A robot shows its state by a glow all round its wrist, and the glowing piece also closes the gap there against dust and splashes (IP54). The gap is 5 mm high, between a lower shoulder of Ø76 and an upper face of Ø82, round a Ø72 collar. Eight lamp windows, each 7 mm wide, open through the collar from 1 mm above the shoulder. An O-ring of 72 × 1.5 lies against the collar at the top and another at the bottom, and each must be squeezed to 1.2 mm. The piece carries no load except knocks, and must not be clamped hard when the wrist is screwed together. We build 2,000 arms a year.

Light must spread between eight windows, and the ring will be knocked, so it is moulded in diffusing polycarbonate.

It is 4.8 mm high in the 5 mm gap. That 0.1 mm above and below means the ring floats between the two O-rings, and the wrist's screws never press on the plastic. The bore is Ø72.4, also free of the collar.

Each end has a rebate 1.1 mm deep for its O-ring. With the 0.1 mm of play this makes the 1.2 mm that the seal needs. A lip 1 mm wide remains outside the rebate and hides the rubber. At Ø78 the ring stands just proud of the lower shoulder and stays behind the upper edge, which takes the worst knocks.

CAD program (OpenSCAD, mm):

```openscad
// Light ring. Floats between two O-rings, which lie in its rebates.

$fn = 96;

CORD_SQUEEZED = 1.2;
TOOL_BASE_Z = -10;
LIGHT_Z = -15;
LIGHT_R = 39;
LIGHT_PLAY = 0.1;
LIGHT_LIP = 1;
LIGHT_H = TOOL_BASE_Z - LIGHT_Z - 2 * LIGHT_PLAY;
COLLAR_R = 36;

bore = COLLAR_R + 0.2;
lip = LIGHT_R - LIGHT_LIP;
low = CORD_SQUEEZED - LIGHT_PLAY;
rebate_fillet = 0.3;

// A half section to revolve, with the inner corners of the rebates rounded.
module section() {
    offset(r = -rebate_fillet)
        offset(delta = rebate_fillet)
            polygon([
                [bore + 0.05, low],
                [lip - 0.05, low],
                [lip, 0],
                [LIGHT_R, 0],
                [LIGHT_R - 0.1, LIGHT_H],
                [lip, LIGHT_H],
                [lip - 0.05, LIGHT_H - low],
                [bore, LIGHT_H - low]
            ]);
}

rotate_extrude($fn = 360)
    section();
```
